This part guides a winged nut and takes the clamping force of a slot-mounted sensor, 400 N, from a screw head to the slot floor, with a magnetic sensing chip 5.3 mm below the screw's axis. Along the screw's axis from the floor, the nut's block (4.9 wide, 3.3 high) lies at 0.1 to 3.7 and its 4 mm barrel at 0.3 to 4.4; the nut must slide back at least 0.7, not turn and not fall out, while its wings stick out sideways under the lips of a 5.2 mm mouth. The M2.5 screw's 4.5 mm head sits at 12.6, and a plastic body, which must be held firmly and kept free of the force, has a tower 4.6 wide at 7.5 to 12.5 and a nose whose top is 2.5 below the axis, with 1 mm of plastic over its pocket. Yearly need: 200,000.

Steel this close to the chip must be non-magnetic, so it is 316LN, and walls down to 0.4 mm at this volume point to metal injection moulding.

A 5 mm square block fits the mouth with 0.2 to spare. A gap of 3.4 makes it a fork with two 0.8 plates, which stop the nut turning and push on the floor. The gap is 5.4 deep, giving 1.7 of travel, and a 4.1 bore makes room for the barrel. Once the nut is in, the lower tip is staked up in front of the barrel.

The shank is a tube, 3.5 outside and 2.7 inside: 3.9 mm², so 103 MPa. It ends 0.1 beyond the tower. Its end is square because a round one, countersunk to 3.1, would leave 2.1 mm² under the head; the square leaves 4.6. A dovetail keel, 0.5 deep in the nose's roof, locks nose and tower to the steel.

CAD program (CadQuery, mm):

```python
"""Cage."""

import cadquery as cq

TOWER_L = 5
EDGE_R = 0.3
CAGE_L, CAGE_W, FORK_L, FORK_GAP, TIP_R = 7.5, 5, 5.4, 3.4, 0.1
SHANK_D, SHANK_BORE, SHANK_L = 3.5, 2.7, TOWER_L + 0.1
SEAT_L, SEAT_SINK_D = 0.6, 3.1  # the shank's square end under the screw's head, sunk for its fillet
KEEL_X, KEEL_END, KEEL_W, KEEL_NECK, KEEL_H = 1.6, 11.7, 1.6, 1.1, 0.5
NUT_L = 3.6
NUT_X = 0.1
BARREL_D, BARREL_X, BARREL_END = 4, 0.2, 4.3  # round the nut's thread
STAKE_W, STAKE_H = 0.8, 0.3
NUT_TRAVEL = FORK_L - NUT_L - NUT_X
GUIDE_D, GUIDE_L = BARREL_D + 0.1, NUT_X + BARREL_END + NUT_TRAVEL + 0.1  # the barrel's room in the fork
FROM_X = (False, True, True)
FROM_XZ = (False, True, False)


def shank():
    """The part of the cage that lies in the housing: a tube that takes the screw's load off the plastic,
    and a dovetail keel that carries nose and tower."""
    stem = cq.Workplane("YZ").workplane(offset=CAGE_L).circle(SHANK_D / 2).extrude(SHANK_L)
    seat = (
        cq.Workplane("YZ")
        .workplane(offset=CAGE_L + SHANK_L)
        .rect(SHANK_D, SHANK_D)
        .extrude(-SEAT_L)
        .edges("|X")
        .fillet(EDGE_R)
    )
    half = [(KEEL_W / 2, -CAGE_W / 2 - KEEL_H), (KEEL_NECK / 2, -CAGE_W / 2), (KEEL_NECK / 2, -SHANK_BORE / 2)]
    keel = (
        cq.Workplane("YZ")
        .workplane(offset=KEEL_X)
        .polyline(half + [(-y, z) for y, z in half[::-1]])
        .close()
        .extrude(KEEL_END - KEEL_X)
    )
    return stem.union(seat).union(keel)


staked = True

cage = (
    cq.Workplane("YZ")
    .rect(CAGE_W, CAGE_W)
    .extrude(CAGE_L)
    .edges("|X")
    .fillet(EDGE_R)
    .faces("<X")
    .edges()
    .fillet(TIP_R)
    .union(shank())
    .cut(cq.Workplane("XY").box(FORK_L, CAGE_W, FORK_GAP, centered=FROM_X))
    .cut(cq.Workplane("YZ").circle(GUIDE_D / 2).extrude(GUIDE_L))
    .faces(">X")
    .workplane(origin=(0, 0, 0))
    .cskHole(SHANK_BORE, SEAT_SINK_D, 90)
)
if staked:  # the lower tip is pushed up before the nut's barrel, which keeps the nut in
    stake = cq.Workplane("XY").box(NUT_X + BARREL_X, STAKE_W, STAKE_H, centered=FROM_XZ)
    cage = cage.union(stake.translate((0, 0, -GUIDE_D / 2))).cut(stake.translate((0, 0, -CAGE_W / 2)))

result = cage
```
